Each slot of a servo motor's stator needs insulation between the iron and the two coil sides in it. The drive's supply is 200 V, rectified to about 283 V, and the winding is class F.

The slot runs straight through a 60 mm stack. Its sides are the flanks of two 11 mm teeth, 30° apart. From the axis, along each tooth, the flank runs from 39.5 to 53.5 mm. The slot's roof lies square to each tooth and meets in a shallow ridge. Corners have 0.75 mm radius. At the inner end each tooth has a shoe, whose back is 3.5 mm wide and ends at a 3 mm mouth.

The wire is laid by a needle through that mouth, which must stay open. Afterwards a plastic wedge slides in behind it and overlaps the insulation. Twelve slots a motor make 72,000 a year.

Copper takes whatever room the insulation leaves, so this is film and not a moulding: 0.25 mm polyester, faced with aramid paper for class F. It is cut flat on a steel-rule die and folded hot over a form, which suits one simple outline.

The film follows the whole slot: the back of one shoe, the flank, both halves of the roof, and down the other side. Its outer bends match the slot's 0.75 mm corners, so it lies against the iron and doesn't bridge them.

The lips are 3.5 mm wide. They cover the shoes right up to the mouth without closing it, and give the wedge something to lap over.

It is 65 mm long and stands 2.5 mm out of the stack at each end. Without those cuffs, wire bending round the end of the slot would lie against the edge of the last sheet.

The part in FreeCAD (millimetres):

```python
"""Slot liner."""

import math

import FreeCAD as App
import Part
from FreeCAD import Vector

SHEET, SHEETS = 0.5, 120
STACK = SHEET * SHEETS
SLOTS = 12
TOOTH_W = 11
SHOE_BACK = 39.5
YOKE_FACE = 53.5
SLOT_R = 0.75
LINER_T, LINER_CUFF, LINER_LIP = 0.25, 2.5, 3.5


def polar(r, angle):
    return r * math.cos(math.radians(angle)), r * math.sin(math.radians(angle))


def turned(point, angle):
    x, y = point
    c, s = polar(1, angle)
    return x * c - y * s, x * s + y * c


TOOTH_PITCH = 360 / SLOTS


def slot_side(inset=0):
    """One wall of a slot that lies along x: from the shoe's back, along the tooth, to the slot's apex."""
    back, side, yoke = SHOE_BACK + inset, TOOTH_W / 2 + inset, YOKE_FACE - inset
    points = [
        (back, TOOTH_W / 2 + LINER_LIP),
        (back, side),
        (yoke, side),
        (yoke, yoke * math.tan(math.radians(TOOTH_PITCH / 2))),
    ]
    return [turned(p, -TOOTH_PITCH / 2) for p in points]


def liner_line(inset):
    side = slot_side(inset)
    return [Vector(x, y, 0) for x, y in [*side, *[(x, -y) for x, y in side[-2::-1]]]]


def fillet_polyline(points, radius):
    """Edges of an open polyline with its inner corners rounded."""
    edges = []
    start = points[0]
    for before, corner, after in zip(points, points[1:], points[2:]):
        u = (before - corner).normalize()
        v = (after - corner).normalize()
        half = u.getAngle(v) / 2
        arc_start = corner + u * (radius / math.tan(half))
        arc_mid = corner + (u + v).normalize() * (radius / math.sin(half) - radius)
        arc_end = corner + v * (radius / math.tan(half))
        edges.append(Part.LineSegment(start, arc_start).toShape())
        edges.append(Part.Arc(arc_start, arc_mid, arc_end).toShape())
        start = arc_end
    edges.append(Part.LineSegment(start, points[-1]).toShape())
    return edges


outer = liner_line(0)
inner = liner_line(LINER_T)
profile = Part.Wire([
    *fillet_polyline(outer, SLOT_R),
    Part.LineSegment(outer[-1], inner[-1]).toShape(),
    *fillet_polyline(inner[::-1], SLOT_R - LINER_T),
    Part.LineSegment(inner[0], outer[0]).toShape(),
])

result = Part.Face(profile).extrude(Vector(0, 0, STACK + 2 * LINER_CUFF))
Part.show(result)
```
